This anchor takes the pull when a 25 mm toothed belt is tightened in its aluminium channel. An M4 x 40 screw runs from it into a sliding belt clamp, which is locked down afterwards.

Measure from the clamp's end face, the belt's centreline and the channel's floor.

- Leave 8 mm in front of the clamp for its travel.
- The clamp's M4 thread is 7 mm above the floor and 18 mm deep.
- The floor has two M4 threads, 8 mm deep, 20 mm from the clamp and 7 mm to each side.
- The channel gives 16 mm to each side of the centreline.
- A panel stands 85 mm from the clamp. The tensioning screw must come out without removing it.
- Pull: 540 N. Dry room.
- 40 a year.

Length is the tight dimension. After the 8 mm gap, a 24 mm block ends 32 mm from the clamp. The screw's head ends at 36 mm, and drawing the screw out by its full 40 mm brings that to 76 mm, 9 mm short of the panel. In use the screw still engages 8 mm, two diameters.

The block is as wide as the belt, 25 mm, so it fits the channel. At 14 mm high it puts the tensioning hole at mid-height, 7 mm up. That hole passes between the two fixing holes with 2.5 mm of metal on each side.

Two M4 screws at 2.5 kN hold 2 x 2500 x 0.15 = 750 N by friction, against 540 N. Their heads stay on top. It is milled from 6061-T6.

The model, in build123d:

```python
"""X tension block. x = 0 is its face toward the clamp, 8 mm from the clamp's end face; y = 0 is the belt's centreline and z = 0 the channel's floor."""

from functools import cache
from build123d import *

UP = (0, 0, 1)
RIGHT = (1, 0, 0)
SIDES = (-1, 1)
CLEAR = {3: 3.4, 4: 4.5, 5: 5.5, 6: 6.6, 8: 9, 10: 11, 12: 13.5, 16: 17.5}
X_BELT_W = 25
X_CLAMP_T = 14
X_PULL_L = 24


def spots(way, points):
    """Places on a face that looks toward way: each has its z out of the face."""
    return [Plane(point, z_dir=way).location for point in points]


def level(z, points, way=UP):
    return spots(way, [(x, y, z) for x, y in points])


def side(x, points, way):
    return spots(way, [(x, y, z) for y, z in points])


def pair(pitch):
    return [s * pitch / 2 for s in SIDES]


def polygon(points, radius=0, plane=Plane.XY):
    """A sketch through these corners, rounded to radius."""
    turn = sum(a[0] * b[1] - a[1] * b[0] for a, b in zip(points, [*points[1:], points[0]]))
    with BuildSketch(plane) as sketch:
        Polygon(*(points if turn > 0 else points[::-1]), align=None)
        if radius:
            fillet(sketch.vertices(), radius)
    return sketch.sketch


def rectangle(x0, x1, y0, y1, radius=0, plane=Plane.XY):
    return polygon([(x0, y0), (x1, y0), (x1, y1), (x0, y1)], radius, plane)


def block(x0, x1, y0, y1, z0, z1, radius=0, mode=Mode.ADD):
    extrude(rectangle(x0, x1, y0, y1, radius, Plane.XY.offset(z0)), z1 - z0, dir=UP, mode=mode)


def turned(profile, mode=Mode.ADD):
    """A profile of (diameter, z), revolved about z."""
    revolve(polygon([(d / 2, z) for d, z in profile], plane=Plane.XZ), Axis.Z, mode=mode)


@cache
def cutter(*profile):
    with BuildPart() as tool:
        turned([(0, profile[0][1]), *profile])
    return tool.part


def cut(places, *profile):
    with Locations(*places):
        add(cutter(*profile), mode=Mode.SUBTRACT)


def bore(places, d, depth, above=0):
    """Through holes and flat-bottomed ones; above clears a face that isn't flat."""
    cut(places, (d, above), (d, -depth), (0, -depth))


X_PULL_SCREWS = [(X_PULL_L / 2, y) for y in pair(14)]


@cache
def make_x_tension_block():
    with BuildPart() as pull:
        block(0, X_PULL_L, -X_BELT_W / 2, X_BELT_W / 2, 0, X_CLAMP_T, 2)
        bore(level(X_CLAMP_T, X_PULL_SCREWS), CLEAR[4], X_CLAMP_T)
        bore(side(X_PULL_L, [(0, X_CLAMP_T / 2)], RIGHT), CLEAR[4], X_PULL_L)
    return pull.part


result = make_x_tension_block()
```
